This insulator carries the live half of a three-pole, 600 V, 100 A knife switch. Datum: the blades' pivot axis; poles are 60 mm apart.

- It stands on an insulating sheet 46 mm behind the axis. Feed straps, 18 x 3 mm, lie on that sheet and are pushed forward at 71, 39 and 7 mm up, left to right.
- Copper clips sit 27 mm behind the axis, held by M6 bolts 87 mm above it (tail 18 wide) and 19 below (26 wide). Spring strips 0.8 thick, 30 wide and 16 long lie under them at 66 above and 38 below.
- Fuse ferrules, 34 mm across and centred level with the axis, start 49.6 below.
- Blades 3.2 thick swing forward from jaws 56 to 76 above. No 12 mm finger may reach the jaws.
- A 14 mm square crossbar, 33 mm from the axis, must stop at 43° and 82° above forward.
- An arc hood, 45 mm deep, sits 15 mm ahead, from 53 up. Two 4.2 mm tapping screws hold it, midway between the poles and 80 up.
- Four M5 screws, midway between the poles at 55 above and 30 below, fix the insulator to the enclosure's back.

6,000 a year.

Arcs and hot copper rule out a softening plastic, so I choose BMC, compression moulded with 1° of draft. One moulding holds all three poles at their pitch.

Each pole is a walled channel on legs, with a 3 mm floor and walls from 2.6 mm at the rim to 4.1 at the floor. Pockets beneath hold square nuts captive. Shallow seats take the spring strips, low ribs keep the clip tails straight, and a saddle supports the fuse's ferrule.

Two walls stand before each live jaw. The slot between them is 5 mm wide at the floor and 8 at the front, because of the draft: a blade passes, a finger does not.

The channel walls are cut down where the crossbar comes to rest at ON. Posts between the poles stop it at OFF, and two more take the hood's screws. Ribs underneath back the straps as the unit is plugged on. Thin webs between the channels carry the four mounting holes.

The model, in FreeCAD:

```python
"""Line base. x runs right, with the middle pole at -12; y runs up from the blades' pivot axis; z runs forward from the foot, 46 behind that axis."""

import FreeCAD as App
import Part
from FreeCAD import Vector
from math import copysign, radians, tan

WIDTH = 225
DEPTH = 118
T = 1.2
BACK = DEPTH - T
BAR_PITCH = 32
BAR_Z = [422 - i * BAR_PITCH for i in range(3)]
INSULATOR_T = 3
AXIS_Y, AXIS_Z = BACK - 49, 351
POLE_PITCH, POLE_SHIFT = 60, -12
POLE_X = [POLE_SHIFT + i * POLE_PITCH for i in (-1, 0, 1)]
TROUGH_X = [POLE_SHIFT + i * POLE_PITCH / 2 for i in (-1, 1)]
NOSES = [(x, z - AXIS_Z) for x, z in zip(POLE_X, BAR_Z)]
DECK, DECK_T, RIM = -27, 3, 15  # the floor, its thickness, and the walls' tops; floor and tops are measured forward from the pivot axis
CHANNEL, CHANNEL_OUT, DRAFT = 38, 46.4, 1
CLIP_BOLT = 21
SPRING_T = 0.8
SPRING_L = 16
STRAP_W, STRAP_T = 18, 3
JAW_V, FUSE_CLIP_V = 66, -38
HINGE_BOLT_V, HINGE_CLIP_W = FUSE_CLIP_V / 2, 26
LINE_BASE, LINE_SCREWS, HOOD_SCREW_V = (-56, 96), (-30, 55), 80
HOOD = (53, 110)
HOOD_H = 45
STOP_POST = 13
SHIELD, SHIELD_SLOT = (19.5, 5.5), 5  # two walls before each live jaw; only the blade passes between them
BLADE_SWING = 39
CROSSBAR = 14
CROSSBAR_R = 33
CROSSBAR_A = 43
FUSE_D = 34


def drafted(pad, places, z, height):
    """Copies of a rectangular pad, extruded up or down from the level z and narrowing as they go."""
    x, y, h = pad[0] / 2, pad[1] / 2, abs(height)
    d = h * tan(radians(DRAFT))
    # a wedge narrows along its y axis, which is then turned up or down
    solid = Part.makeWedge(-x, 0, -y, d - y, d - x, x, h, y, y - d, x - d)
    solid = solid.rotated(Vector(0, 0, 0), Vector(1, 0, 0), copysign(90, height))
    return [solid.translated(Vector(px, py, z)) for px, py in places]


SQUARE_NUT = 13  # spreads the bolt's load on the moulding
NUT_BOSS, NUT_POCKET = (SQUARE_NUT + 6, SQUARE_NUT + 4), (SQUARE_NUT + 0.5, SQUARE_NUT + 0.5)


def base(span, foot, clips, bolts, screws, saddle):
    """Three walled channels on legs; z = 0 is its foot, which stands this far off the enclosure's back; bolts gives the width of the tail at each."""
    deck, top = BACK - AXIS_Y + DECK - foot, BACK - AXIS_Y + RIM - foot
    under, length, middle = deck - DECK_T, span[1] - span[0], sum(span) / 2
    pole = drafted((CHANNEL_OUT, length), [(0, middle)], 0, top)[0]
    pole = pole.cut(drafted((CHANNEL + 1, length + 2), [(0, middle)], top, deck - top))
    pole = pole.cut(drafted((CHANNEL + 1, length + 2), [(0, middle)], 0, under))
    pole = pole.cut(drafted((32, SPRING_L + 0.4), [(0, y) for y in clips], deck, -SPRING_T))  # seats of the clip springs
    pole = pole.fuse(drafted((2.5, 14), [(s * (w / 2 + 1.45), y) for s in (-1, 1) for y, w in bolts.items()], deck, 5))  # ribs keep the tails straight
    pole = pole.fuse(drafted((20, DECK_T), [(0, saddle)], deck, -DECK - FUSE_D / 2))  # the fuse's ferrule rests here
    pole = pole.fuse(drafted(NUT_BOSS, [(0, y) for y in bolts], under, -5))
    pole = pole.cut(drafted(NUT_POCKET, [(0, y) for y in bolts], under - 5, 5))
    pole = pole.cut([Part.makeCylinder(6.6 / 2, top, Vector(0, y, 0)) for y in bolts])
    pole = pole.removeSplitter()

    poles = [pole.translated(Vector(x, 0, 0)) for x in POLE_X]
    troughs = drafted((POLE_PITCH - CHANNEL_OUT + 2, length - 4), [(x, middle) for x in TROUGH_X], 0, DECK_T)
    part = poles[0].fuse(poles[1:] + troughs)
    part = part.cut([Part.makeCylinder(5.5 / 2, DECK_T + 2, Vector(x, y, -1)) for x in TROUGH_X for y in screws])
    return part.removeSplitter()


def turned(x, y, angle):
    return App.Rotation(Vector(0, 0, 1), angle).multVec(Vector(x, y, 0))


axis, on = BACK - AXIS_Y - INSULATOR_T, CROSSBAR_A + BLADE_SWING
seat, under = turned(CROSSBAR_R - CROSSBAR / 2, CROSSBAR / 2, on).x, axis + DECK - DECK_T
corner, slope = turned(CROSSBAR_R - CROSSBAR / 2, -CROSSBAR / 2, CROSSBAR_A), tan(radians(DRAFT))
stop, shield = corner.y - STOP_POST / 2 + (axis + corner.x) * slope, HOOD[0] - SHIELD[1] / 2 + (RIM - DECK) * slope - 0.1

part = base(LINE_BASE, INSULATOR_T, [JAW_V, FUSE_CLIP_V], {JAW_V + CLIP_BOLT: STRAP_W, HINGE_BOLT_V: HINGE_CLIP_W}, LINE_SCREWS, LINE_BASE[0] + 2.5)
part = part.cut(drafted((WIDTH, 32), [(0, 28)], axis + RIM, seat - RIM))  # the crossbar comes to rest in this recess at ON
part = part.fuse(drafted((POLE_PITCH - CHANNEL - 3, STOP_POST), [(x, stop) for x in TROUGH_X], 0, axis + corner.x + 4))  # and against these posts at OFF
part = part.fuse(drafted(SHIELD, [(x + s * (SHIELD[0] + SHIELD_SLOT) / 2, shield) for x in POLE_X for s in (-1, 1)], axis + DECK, RIM + HOOD_H - DECK))  # they shut in the arc hood's splitter plates too
part = part.fuse(drafted((STRAP_W, 2.5), [(x, v + 5) for x, v in NOSES], under, STRAP_T - under))  # ribs back the straps as the unit is plugged on
part = part.fuse(drafted((POLE_PITCH - CHANNEL - 3, 11), [(x, HOOD_SCREW_V) for x in TROUGH_X], 0, axis + RIM))  # posts for the hood
part = part.cut([Part.makeCylinder(3.6 / 2, 15, Vector(x, HOOD_SCREW_V, axis + RIM - 15)) for x in TROUGH_X])

result = part.removeSplitter()
Part.show(result)
```
